This guard covers the needle head of a bench plate washer against splashes, and the user watches the wash through it. Coordinates: x from midway between its two pins, y from the instrument's rear, z from the bench.

- Pins on the base's front face (y = 391.3, leaning back 1 degree) at x = ±61.5, z = 51. Collars 10 across stand 2.9 out, then necks 6 across and 3.9 long, then heads of 16.
- Behind it stands a housing whose face curves through (y, z) = (234.5, 64), (229, 170), (221, 250). Two hose couplings stand out of it at x = -53.5 and -74.5, up to z = 104 and y = 239; their hoses need a way out.
- Inside: a knob 51 across at (4, 308), top at z = 222; two knobs of 28 at x = -58.5 and 66.5, z = 161, reaching y = 387. All three sink with the head, by up to 60.
- A plate on its carrier enters from +x, between y = 254 and 386, up to z = 110.
- Comes off by hand; wiped with alcohol.
- 300 a year.

A clear hood with no seams suits one formed sheet. PETG forms well and stays clear; alcohol on it is to be tested. The skin is drawn 3.1 thick, but so deep a pull thins the sheet: the tool has 0.19 m² of surface, so a blank of 320 x 320 grows from 0.10 to 0.25 m² with its flange, and a sheet of 3.1 would end at about 1.2 on average. Start from 8, which leaves about 3.2. The sides lean in by 1 in 10 and the front by 1 degree, to release from the tool.

Slots 6.5 wide, open at the bottom, drop over the pins' necks, and their tops rest there. Round each pin the skin bulges out by 3 to clear the collar.

The roof falls toward the front and turns down in a radius of 40. A sunk V stiffens it; its floor falls by 0.15 in 1 and passes 2.7 over the top knob. The front stays nearly 3 clear of the two hand knobs, but the +x wall passes only 1.0 beside one of them.

The +x wall ends between z = 154 and 180, well over the plate that passes under it. The other wall reaches down to between 86 and 104. The rear edges follow the housing's curve with a gap of 0.3. But the hood's weight hangs behind the pins, so it tips back until these edges touch: with the 0.5 of play under the pins' heads, the V sinks by 0.3 and 2.4 is left over the top knob. That is why its floor is so flat: with a fall of 0.17 in 1 only about 0.5 would be left, too little for a formed part.

The part in CadQuery (millimetres):

```python
"""Shield. Midway between its two pins is x = -99 here; y and z are counted from the instrument's rear and the bench."""

import math
import cadquery as cq

DEPTH = 392
FOOT_H = 8
FLOOR_T = 1.9
BASE_LO = FOOT_H + FLOOR_T
DECK = 78
RIM = 84
DRAFT = 1
PIN_X, PIN_Z = (-37.5, -160.5), 51
LEAN = 0.1
SKIRT = RIM - 20                                    # where the curve of the housing's face begins
FRONT_ARC = [(234.5, SKIRT), (229, 170), (221, 250)]
SHIELD_X, SHIELD_HALF, SHIELD_LO, SHIELD_T = -99, 93, 36, 3.1
SHIELD_BACK, SHIELD_R, SHIELD_CORNER = 223, 40, 6
ROOF_ARC = [(202, 244), (296, 238), (400, 217)]
VEE_Z, VEE_TIP, VEE_HALF, VEE_FALL = 241, 373, 54, 0.15                          # the triangle that is sunk into the roof
ARCH_R, ARCH_H, NECK_D = 12.5, 3, 6
NEAR_CUT = [(225, 150), (265, 182), (379, 154)]     # lower edge of the wall that the carrier passes under
FAR_CUT = [(225, 104), (345, 104), (379, 86)]
SLOPE = math.tan(math.radians(DRAFT))


def base_face(z):
    """How far the base's drafted walls have moved in at height z."""
    return (z - BASE_LO) * SLOPE


def shield_side(z):
    return SHIELD_HALF - LEAN * (z - DECK)


def shield_front(z):
    return DEPTH - base_face(z) + SHIELD_T + 0.2


def panel(x0, x1, y0, y1, r=0):
    """A rectangle by its limits, with corners of radius r."""
    sketch = cq.Sketch().push([((x0 + x1) / 2, (y0 + y1) / 2)]).rect(x1 - x0, y1 - y0).reset()
    return sketch.vertices().fillet(r).reset() if r else sketch


def figure(points):
    """A polygon; a third number at a point is that corner's own radius."""
    sketch = cq.Sketch().polygon([p[:2] for p in [*points, points[0]]])
    for p in points:
        if len(p) > 2:
            corner = cq.selectors.NearestToPointSelector((*p[:2], 0))
            sketch = sketch.reset().vertices(corner).fillet(p[2])
    return sketch.reset()


def shrunk(sketch, by):
    if not by:
        return sketch
    outline = sketch.copy().wires().val()
    return cq.Sketch().face(outline.offset2D(-by, "intersection")[0])


def slab(sketch, z0, z1, plane="XY"):
    """A sketch drawn out from z0 to z1 over a plane."""
    return cq.Workplane(plane).workplane(offset=z0).placeSketch(sketch).extrude(z1 - z0)


def raised(outline, plane, depth, flare, inset, wall):
    """A bulge in a formed skin, with flared flanks and a rounded edge; its top lies on the plane."""
    top = shrunk(outline, inset * math.tan(math.radians(45 - flare / 2)))
    foot = shrunk(top, -(depth - inset) * math.tan(math.radians(flare)))
    return (
        cq.Workplane(plane)
        .placeSketch(top.moved(cq.Location((0, 0, -inset))), foot.moved(cq.Location((0, 0, -depth))))
        .loft()
        .faces(cq.selectors.DirectionMinMaxSelector(plane.zDir))
        .edges()
        .fillet(wall + 1.5 - inset)
    )


def shield_form(inset=0):
    """The shield as one solid, inset from its outside: at SHIELD_T it is the forming tool."""
    low, back = SHIELD_LO - 20, ROOF_ARC[0][0]
    profile = (
        cq.Workplane()
        .moveTo(*ROOF_ARC[0])
        .threePointArc(ROOF_ARC[1], ROOF_ARC[2])
        .lineTo(ROOF_ARC[2][0], low)
        .lineTo(back - 8, low)
        .close()
        .val()
    )
    side = (
        cq.Sketch()
        .face(profile)
        .polygon([(100, low), (shield_front(low), low), (shield_front(300), 300), (100, 300), (100, low)], mode="i")
        .reset()
        .vertices(cq.selectors.NearestToPointSelector((*ROOF_ARC[2], 0)))
        .fillet(SHIELD_R)
        .reset()
    )
    across = figure([(SHIELD_X + s * shield_side(z), z) for s, z in ((-1, 0), (1, 0), (1, 300), (-1, 300))])
    form = (
        slab(shrunk(side, inset), -250, 50, "YZ")
        .intersect(slab(shrunk(across, inset), -420, -150, "XZ"))
        .edges("not |X")
        .filter(lambda e: e.Center().z > low + 10 and e.Center().y > back + 10)
        .fillet(SHIELD_CORNER - inset)
    )
    floor = cq.Plane((SHIELD_X, SHIELD_BACK, VEE_Z), (-1, 0, 0), (0, -VEE_FALL, -1))
    vee = figure([(-VEE_HALF, -40, 6), (VEE_HALF, -40, 6), (VEE_HALF, 0, 20), (0, VEE_TIP - SHIELD_BACK + 8, 4), (-VEE_HALF, 0, 20)])
    form = form.cut(raised(vee, floor, 16, 50, -inset, 0.4))
    for x in PIN_X:                                                              # arches round the pins
        face = cq.Plane((x, shield_front(PIN_Z) + ARCH_H, PIN_Z), (-1, 0, 0), (0, 1, SLOPE))
        arch = panel(-ARCH_R, ARCH_R, low + 6 - PIN_Z, ARCH_R, ARCH_R - 0.5)
        form = form.union(raised(arch, face, ARCH_H + SHIELD_T + 1, 35, inset, SHIELD_T))
    return form


def shield_trim(lower_edge, x0, x1):
    """What is cut off a side wall, from x0 to x1: all behind the housing's face and under the lower edge."""
    arc = [(y + 0.3, z) for y, z in FRONT_ARC]
    behind = (
        cq.Workplane("YZ", origin=(x0, 0, 0))
        .moveTo(*arc[0])
        .threePointArc(arc[1], arc[2])
        .lineTo(190, arc[2][1])
        .lineTo(190, SKIRT)
        .close()
        .extrude(x1 - x0)
    )
    under = figure([(190, 10), (190, lower_edge[0][1]), lower_edge[0], (*lower_edge[1], 20), (*lower_edge[2], 4),
                    (DEPTH - 5, lower_edge[2][1], 3.3), (DEPTH - 5, 10)])
    return behind.union(slab(under, x0, x1, "YZ"))


def shield_notches():
    """The slots for the pins, and the two corners under the side walls' edges."""
    edge = lambda s, z: (SHIELD_X + s * (shield_side(z) - SHIELD_CORNER - 0.5), z)
    notches = (
        cq.Workplane("XZ", origin=(0, 410, 0))
        .pushPoints([(x, PIN_Z - 15.25) for x in PIN_X])
        .slot2D(30 + NECK_D + 0.5, NECK_D + 0.5, 90)
        .extrude(410 - DEPTH + 9.5)
    )
    for s, top in ((1, NEAR_CUT[2][1]), (-1, FAR_CUT[2][1])):
        corner = figure([edge(s, 10), (*edge(s, top), 3), (SHIELD_X + s * 110, top), (SHIELD_X + s * 110, 10)])
        notches = notches.union(slab(corner, -410, 9.5 - DEPTH, "XZ"))
    return notches


outside, inside = shield_form(), shield_form(SHIELD_T)
result = (
    outside
    .cut(inside)
    .intersect(slab(panel(-250, 50, SHIELD_BACK, 420), SHIELD_LO, 300))
    .cut(shield_trim(NEAR_CUT, SHIELD_X + 66, 50))
    .cut(shield_trim(FAR_CUT, -250, SHIELD_X - 66))
    .cut(shield_notches())
)
```
